The middle section of a small outdoor steering servo's housing carries motor, gear axle, output bush and position sensor between two covers, joined by four 1.2 mm screws at x ±10.3, y ±4.8 mm; 100,000 a year. Heights are from its lower joint. The upper joint, 23 x 12 mm, is at 8. From below come a motor at x -6 (8 x 10 mm, front at 6.2, 3.6 mm boss), a 9 mm potentiometer at x 5.6 (seat at 4.2, 2.8 mm pilot, 2 x 1 mm lugs at y ±3.6), a board with a 4.4 mm tongue at the +x end (underside at -6.8), and a lead grommet there, top at -2.65; from above, a 1.18 mm pin at x -0.4 (foot at 5.3, its gear at 7.15) and a 4 x 2 mm bush at x 5.6 (top at 7), loaded sideways with 12 and 22 N, the bush also downward with 40 N. The upper cover steadies both axles' other ends; centres must hold within 0.02 mm.

Rooms on both sides of one deck, at this volume, mean an injection moulding; glass-filled nylon keeps the axles in place. The deck is 0.8 mm thick, between motor front and gears. One mould half forms all three seats in it, so mould alignment doesn't shift their centres.

The pin's hole is 0.01 mm under size and runs down into a 2.7 mm post, because 0.8 mm of deck alone would hold it poorly. A pad 0.15 mm high carries its gear clear of the deck. The bush is pressed in by 0.03 mm onto a shoulder, which takes the 40 N. The motor's boss is a 0.01 mm press, while its pocket is at least 0.1 mm wider than the can, for glue.

Upper lips, 0.9 mm high, have 0.01 mm of play, since that cover steadies the axles' other ends. The lower lips have 0.05 mm. Two long prongs straddle the board's tongue, and a short tongue closes down on the grommet. Walls have half a degree of draft.

CAD program (CadQuery, mm):

```python
"""Middle case."""

import math
import cadquery as cq

LENGTH, WIDTH = 23, 12  # at the upper seam
LOWER_SEAM = 8
UPPER_SEAM = 16
WALL = 0.8
DRAFT = 0.5
CORNER_R = 0.4
INSIDE_R = 0.3
SWELL = (UPPER_SEAM - LOWER_SEAM) * math.tan(math.radians(DRAFT))  # each wall stands this much further out at the lower seam
TURRET_R = 5.85
PIN_POST_D = 2.7  # under the deck
SEAM_GROOVE = 0.1  # the upper seam's edge is broken
SCREW_INSET, PILLAR_R = 1.2, 1.35
SCREW_X, SCREW_Y = LENGTH / 2 - SCREW_INSET, WIDTH / 2 - SCREW_INSET
CLEAR_D = 1.4
LIP_H, LIP_T, LIP_PLAY, LEAD_IN = 0.9, 0.8, 0.05, 0.3  # lips locate the covers
TOP_LIP_PLAY = 0.01  # the top cover carries the bearing and the gear pin's upper end, so it is a push fit
CORNER_LIP = (7.6, 4.2)  # the lips against the lead end's pillars lie beyond this x and y
DECK, SEAT_Z, PAD_D, PAD_H = 15, 12.2, 2.4, 0.15  # gear deck, sensor seat and thrust pad
UNDER_DECK = DECK - WALL
FORK_X, FORK_GAP = 9.7, 4.4  # two prongs straddle the board's tongue
LEAD_Z = 4.4
SLOT_W = 3.2
GROMMET_H = 1.9


def centres(module, pinion, wheel):
    return module * (pinion + wheel) / 2


OUTPUT_X = 5.6
PIN_X = OUTPUT_X - centres(0.4, 7, 23)
MOTOR_X = PIN_X - centres(0.2, 9, 47)
SIDE_LIPS = [(MOTOR_X, 3), ((PIN_X + OUTPUT_X) / 2, 1)]  # middle and length of each pair of lips
GEAR_1_Z = DECK + PAD_H
PIN_BORE = 1.2
RUNNING_PLAY = 0.02
PIN_D = PIN_BORE - RUNNING_PLAY
PIN_Z = 13.3
PIN_PRESS, BUSH_PRESS = 0.01, 0.03  # in the deck; in the cover the pin is size on size
GEAR_ROOM_R = TURRET_R - WALL
BUSH_D = 4
BUSH_L = 2
MOTOR_D = 10
MOTOR_AF = 8
MOTOR_L = 12
MOTOR_Z = UNDER_DECK - MOTOR_L
MOTOR_BOSS_D = 3.6
MOTOR_BOSS_PRESS = 0.01
POCKET_PLAY = 0.1  # room for glue round the motor's can and the potentiometer's pilot and lugs
WASHER_T = 0.2
POT_D = 9
POT_PILOT_D = 2.8
POT_LUG, POT_LUG_Y = (2, 1), 3.6
BOARD_T = 0.8
BOARD_TOP = MOTOR_Z - WASHER_T
BOARD_Z, LEDGE_GAP = BOARD_TOP - BOARD_T, 0.1


def corner_blocks(radius, depth):
    """The four case corners, each rounded about its screw."""
    reach = 2 * (radius + SCREW_INSET)
    return (
        cq.Workplane()
        .rarray(2 * (SCREW_X - radius) + reach, 2 * (SCREW_Y - radius) + reach, 2, 2)
        .rect(reach, reach)
        .extrude(depth)
        .edges("|Z")
        .fillet(radius)
    )


def room(length, width, depth, pillar_r=PILLAR_R):
    """The inside of a case section between its four screw pillars."""
    return (
        cq.Workplane()
        .rect(length, width)
        .extrude(depth)
        .cut(corner_blocks(pillar_r, depth))
        .edges("|Z")
        .filter(lambda e: min(length / 2 - abs(e.Center().x), width / 2 - abs(e.Center().y)) < 0.001)
        .fillet(INSIDE_R)
    )


def motor_section(play=0.0):
    radius, half = (MOTOR_D + play) / 2, (MOTOR_AF + play) / 2
    flat = math.sqrt(radius**2 - half**2)
    return (
        cq.Workplane(origin=(MOTOR_X, 0, 0))
        .moveTo(half, -flat)
        .lineTo(half, flat)
        .threePointArc((0, radius), (-half, flat))
        .lineTo(-half, -flat)
        .threePointArc((0, -radius), (half, -flat))
        .close()
    )


def wire_bay(z, bay_from, bay_to, gap=0.0):
    """The outline of the wire bay between pillars and fork, drawn in by the gap."""
    start, end = bay_from + gap, bay_to - gap
    side = WIDTH / 2 - WALL + SWELL - gap
    fork_x, fork_y = FORK_X - gap, FORK_GAP / 2 - gap
    radius = PILLAR_R + gap
    pillar_x = SCREW_X - radius
    pillar_y = SCREW_Y - math.sqrt(radius**2 - (SCREW_X - fork_x) ** 2)
    arc_x = SCREW_X - radius * math.cos(math.radians(30))
    arc_y = SCREW_Y - radius * math.sin(math.radians(30))
    return (
        cq.Workplane(origin=(0, 0, z))
        .moveTo(start, -side)
        .lineTo(pillar_x, -side)
        .lineTo(pillar_x, -SCREW_Y)
        .threePointArc((arc_x, -arc_y), (fork_x, -pillar_y))
        .lineTo(fork_x, -fork_y)
        .lineTo(end, -fork_y)
        .lineTo(end, fork_y)
        .lineTo(fork_x, fork_y)
        .lineTo(fork_x, pillar_y)
        .threePointArc((arc_x, arc_y), (pillar_x, SCREW_Y))
        .lineTo(pillar_x, side)
        .lineTo(start, side)
        .close()
    )


def make_middle_case():
    """z = 0 is the lower seam."""
    height, deck, under, seat = (z - LOWER_SEAM for z in (UPPER_SEAM, DECK, UNDER_DECK, SEAT_Z))
    inner_x, inner_y = LENGTH / 2 - WALL, WIDTH / 2 - WALL
    lip_w = 2 * (SCREW_Y - PILLAR_R - INSIDE_R)
    motor_play = POCKET_PLAY + 2 * under * math.tan(math.radians(DRAFT))
    motor_half = (MOTOR_AF + motor_play) / 2
    bay_from, bay_to = MOTOR_X + motor_half + WALL, OUTPUT_X + POT_D / 2 + POCKET_PLAY
    gear_room = room(2 * inner_x, 2 * inner_y, height - deck).translate((0, 0, deck))
    cover_room = room(
        2 * (inner_x - TOP_LIP_PLAY), 2 * (inner_y - TOP_LIP_PLAY), LIP_H, PILLAR_R + TOP_LIP_PLAY
    ).translate((0, 0, height))

    outline = (
        cq.Sketch()
        .rect(LENGTH + 2 * SWELL, WIDTH + 2 * SWELL)
        .vertices()
        .fillet(CORNER_R + SWELL)
    )
    case = (
        cq.Workplane()
        .placeSketch(outline)
        .extrude(height, taper=DRAFT)
        .edges(">Z")
        .chamfer(SEAM_GROOVE)
    )

    # Lips hold the top cover at its end wall, its sides and the lead end's pillars, where no wheel runs
    root_h = height + LIP_H - deck
    lip_roots = (
        cq.Workplane(origin=(0, 0, deck))
        .pushPoints([(-inner_x, 0)])
        .rect(2 * LIP_T, lip_w - 2 * LIP_PLAY)
        .extrude(root_h)
    )
    for x, run in SIDE_LIPS:
        lip_roots = lip_roots.union(
            cq.Workplane(origin=(x, 0, deck))
            .pushPoints([(0, -inner_y), (0, inner_y)])
            .rect(run, 2 * LIP_T)
            .extrude(root_h)
        )
    corner_y = CORNER_LIP[1] + LIP_T
    lip_roots = lip_roots.union(
        cq.Workplane(origin=((CORNER_LIP[0] + SCREW_X) / 2, 0, deck))
        .pushPoints([(0, -corner_y), (0, corner_y)])
        .rect(SCREW_X - CORNER_LIP[0], 2 * LIP_T)
        .extrude(root_h)
    ).cut(cq.Workplane(origin=(OUTPUT_X, 0, deck)).circle(GEAR_ROOM_R).extrude(root_h))
    case = case.union(lip_roots.intersect(cover_room)).edges(">Z").chamfer(LEAD_IN / 2)

    # Gear deck, sunk below the upper seam
    case = case.cut(gear_room.cut(lip_roots))

    # Lips for the bottom cover, and the tongue that closes its lead slot
    end = inner_x + SWELL - LIP_PLAY
    for side, start in ((-1, motor_half - MOTOR_X), (1, bay_to)):
        case = case.union(
            cq.Workplane(origin=(side * (start + end) / 2, 0, 0)).rect(end - start, lip_w).extrude(-LIP_H)
        )
    side_y = inner_y + SWELL - LIP_PLAY - LIP_T
    case = (
        case.union(
            cq.Workplane(origin=(bay_from - WALL / 2, 0, 0))
            .pushPoints([(0, -side_y), (0, side_y)])
            .rect(WALL, 2 * LIP_T)
            .extrude(-LIP_H)
        )
        .edges("<Z")
        .chamfer(LEAD_IN / 2)
    )
    tongue_l = WALL + LIP_PLAY
    case = case.union(
        cq.Workplane(origin=(LENGTH / 2 + SWELL / 2 - tongue_l / 2, 0, 0))
        .rect(tongue_l, SLOT_W - 3 * LIP_PLAY)
        .extrude(LEAD_Z + GROMMET_H / 2 - LOWER_SEAM)
    )

    # The fork lines the board up with the case while it is soldered
    prong_l = inner_x + SWELL - 2 * LIP_PLAY - FORK_X
    prong_w = lip_w / 2 - LIP_PLAY - FORK_GAP / 2
    prong_y = (FORK_GAP + prong_w) / 2
    case = (
        case.union(
            cq.Workplane(origin=(FORK_X + prong_l / 2, 0, 0))
            .pushPoints([(0, -prong_y), (0, prong_y)])
            .rect(prong_l, prong_w)
            .extrude(BOARD_Z + LEDGE_GAP - LOWER_SEAM, taper=DRAFT)
        )
        .edges("<Z")
        .chamfer(LEAD_IN / 2)
    )

    # Motor pocket, and the wire bay, whose roof is the potentiometer's seat
    case = case.cut(motor_section(motor_play).extrude(under, taper=DRAFT))
    case = case.cut(wire_bay(0, bay_from, bay_to).extrude(seat, taper=DRAFT))

    # The deck is cored round the pin's post and the bush's boss, whose rib has holes for the potentiometer's pilot and lugs
    core_h = under - seat
    post = cq.Workplane(origin=(PIN_X, 0, seat)).circle(PIN_POST_D / 2).extrude(core_h)
    rib = (
        cq.Workplane(origin=(OUTPUT_X, 0, seat))
        .rect(POT_LUG[0] + POCKET_PLAY + 2 * WALL, WIDTH)
        .extrude(core_h)
    )
    boss = cq.Workplane(origin=(OUTPUT_X, 0, seat)).circle(BUSH_D / 2 + WALL).extrude(core_h)
    pilot = cq.Workplane(origin=(OUTPUT_X, 0, seat)).circle((POT_PILOT_D + POCKET_PLAY) / 2).extrude(core_h)
    lugs = (
        cq.Workplane(origin=(OUTPUT_X, 0, seat))
        .pushPoints([(0, -POT_LUG_Y), (0, POT_LUG_Y)])
        .slot2D(POT_LUG[0] + POCKET_PLAY, POT_LUG[1] + POCKET_PLAY)
        .extrude(core_h)
    )
    core = wire_bay(seat, bay_from, bay_to, POCKET_PLAY).extrude(core_h).cut(post).cut(rib).cut(boss)
    case = case.cut(core).cut(pilot).cut(lugs)

    # One mould half forms the seats of motor boss, gear pin and bush, so that their centres hold within 0.02
    case = case.cut(
        cq.Workplane(origin=(MOTOR_X, 0, under)).circle((MOTOR_BOSS_D - MOTOR_BOSS_PRESS) / 2).extrude(WALL)
    )
    case = case.union(cq.Workplane(origin=(PIN_X, 0, deck)).circle(PAD_D / 2).extrude(PAD_H))
    case = (
        case.copyWorkplane(cq.Workplane(origin=(0, 0, deck + PAD_H)))
        .pushPoints([(PIN_X, 0)])
        .cskHole(PIN_D - PIN_PRESS, PIN_D + LEAD_IN, 60, GEAR_1_Z - PIN_Z)
    )
    case = (
        case.copyWorkplane(cq.Workplane(origin=(0, 0, deck)))
        .pushPoints([(OUTPUT_X, 0)])
        .cskHole(BUSH_D - BUSH_PRESS, BUSH_D + LEAD_IN, 60, BUSH_L)
    )
    return (
        case.copyWorkplane(cq.Workplane(origin=(0, 0, height)))
        .rarray(2 * SCREW_X, 2 * SCREW_Y, 2, 2)
        .hole(CLEAR_D)
    )


result = make_middle_case()
```
